The rod of an electric cylinder tilts a patient table through this pin, pushing and pulling with up to 32 kN while its eye rocks slowly on the pin. The eye is 40 mm wide with a 35 mm bore and stands in the middle between two lugs, each 25 mm thick with a 35 mm hole, with 0.2 mm free on either side. The pin must not creep out sideways, has to come out for service from either side, and is needed 150 times a year.

Two lugs put the pin in double shear: 16 kN over 957 mm² is 17 MPa. Bending counts for more. With the load spread over eye and lugs the moment is about 360 N m, or 87 MPa in a 34.9 mm round.

Strength alone would allow a softer steel, but the eye rocks under 23 MPa of pressure and would wear it. I turn the pin from 42CrMo4, harden it and grind it to 34.9 mm, which gives 0.1 mm of play in the 35 mm bores.

It is 90.4 mm long, exactly across both lugs and the gaps. With plain ends nothing would keep it in, so each end has a central M8 thread for the screw of a large washer that laps the lug, and the pin can't creep either way. The threads are cut before hardening, 19 mm deep in 6.8 mm holes 24 mm deep, which end within the lug's 25 mm and leave the pin solid where it is sheared. Take off one washer and it pushes out. Both ends have 1 mm chamfers to find the holes.

The part in CadQuery (millimetres):

```python
"""Tilt pin."""

import cadquery as cq

LUG_W = 25
PIVOT_D = 35
PIVOT_PLAY = 0.1
EYE_W = 40
END_THREAD, END_HOLE = (8, 19), (6.8, 24)  # in each end, for its washer's screw: diameter and depth

TILT_PIN_L = EYE_W + 0.4 + 2 * LUG_W

length = TILT_PIN_L

d = PIVOT_D - PIVOT_PLAY
part = cq.Workplane("XY").circle(d / 2).extrude(length).edges("%CIRCLE").chamfer(1)

(thread_d, thread_l), (hole_d, hole_l) = END_THREAD, END_HOLE
end_hole = (
    cq.Workplane("XZ")
    .polyline([
        (0, -1),
        (thread_d / 2, -1),
        (thread_d / 2, thread_l),
        (hole_d / 2, thread_l),
        (hole_d / 2, hole_l - 0.3 * hole_d),
        (0, hole_l),
    ])
    .close()
    .revolve(360, (0, 0, 0), (0, 1, 0))
)

result = part.cut(end_hole).cut(end_hole.mirror("XY", (0, 0, length / 2)))
```
